- Backs up the thin wall of a stage lantern where a screw fastens it to its carrying bar, one on each side.
- Datum: the screw's axis, which points at the lantern's axis.
- Wall: soft aluminium, 1.5 mm thick, inside radius 98.5 mm.
- Outside the wall lies a curved aluminium boss, 18 mm wide along the lantern and reaching 19° round it to each side. Two 4 mm rivets hold it, 14° either side of the screw; they come through to the inside.
- Screw: M5 from the inside, over a spring washer 11 mm across. Allow 4 kN of clamp.
- It must stay tight beside a 1,000 W lamp through many heatings.
- 100 a year.

Directly under the washer, 4 kN on 71 mm² would press the soft wall with 56 MPa. When hot it would creep, and the screw would loosen. So the washer bears on stainless steel, and the wall is gripped between this strip and the boss outside.

The strip matches the boss, 18 mm wide and 19° to each side, so the wall is backed over the boss's whole face. The clamp does not spread that far: through 1.5 mm of steel it widens by about 1.5 mm all round, from 11 mm to 14 mm across. Less the screw's hole that is 130 mm², and the pressure on the wall falls from 56 MPa to some 31 MPa. This slows the creep but does not end it. The spring washer has to follow what the wall still gives, so check that the screw is tight after the first heatings.

It is rolled to a 97 mm inside radius; with 1.5 mm of thickness its outside is 98.5 mm and lies flat on the wall. The boss's two rivets go through it as well, so it needs no fastening of its own and stays put when the screw is out. The screw's hole is 5.5 mm, the rivets' 4.1 mm, and the corners are rounded to 8 mm.

Laser cutting and rolling need no special tool. Stainless needs no coat in the heat.

CAD program (OpenSCAD, mm):

```openscad
// Boss doubler. Riveted behind the boss: the screw's washer bears on steel, not on the soft wall. The origin is on the lantern's axis, which is x; the screw's axis is y.

$fn = 96;

THIN = 1.5;
CLEAR_5 = 5.5;
RIVET_HOLE_4 = 4.1;
BOSS_ANGLE = 14;
NECK_R = 100;

BOSS_W = 18;
DOUBLER_R = NECK_R - 2 * THIN;
BOSS_END = BOSS_ANGLE + BOSS_W / 2 / NECK_R * 180 / PI;
CORNER_R = BOSS_W / 2 - 1;
r = DOUBLER_R;
t = THIN;
eps = 0.1;

// On the lantern at x, pointing outward at an angle from +y toward +z.
module radial(x, angle, r, aside = 0)
    rotate([angle, 0, 0]) translate([x, r, aside]) rotate([-90, 0, 0]) children();

module hole(d, depth = 6)
    cylinder(d = d, h = 2 * depth, center = true);

module ring()
    rotate([90, 0, 90])
        linear_extrude(BOSS_W + 2 * eps, center = true)
            difference() {
                circle(r + t, $fn = 720);
                circle(r, $fn = 720);
            }

// Everything short of the end at +BOSS_END, its corners rounded along the radius.
module end_trim()
    radial(0, BOSS_END, 0)
        linear_extrude(2 * r)
            offset(r = CORNER_R) offset(delta = -CORNER_R)
                translate([-BOSS_W / 2, 0]) square([BOSS_W, r]);

difference() {
    intersection() {
        ring();
        end_trim();
        mirror([0, 0, 1]) end_trim();
    }
    radial(0, 0, r) hole(CLEAR_5);
    for (side = [-1, 1])
        radial(0, side * BOSS_ANGLE, r) hole(RIVET_HOLE_4);
}
```
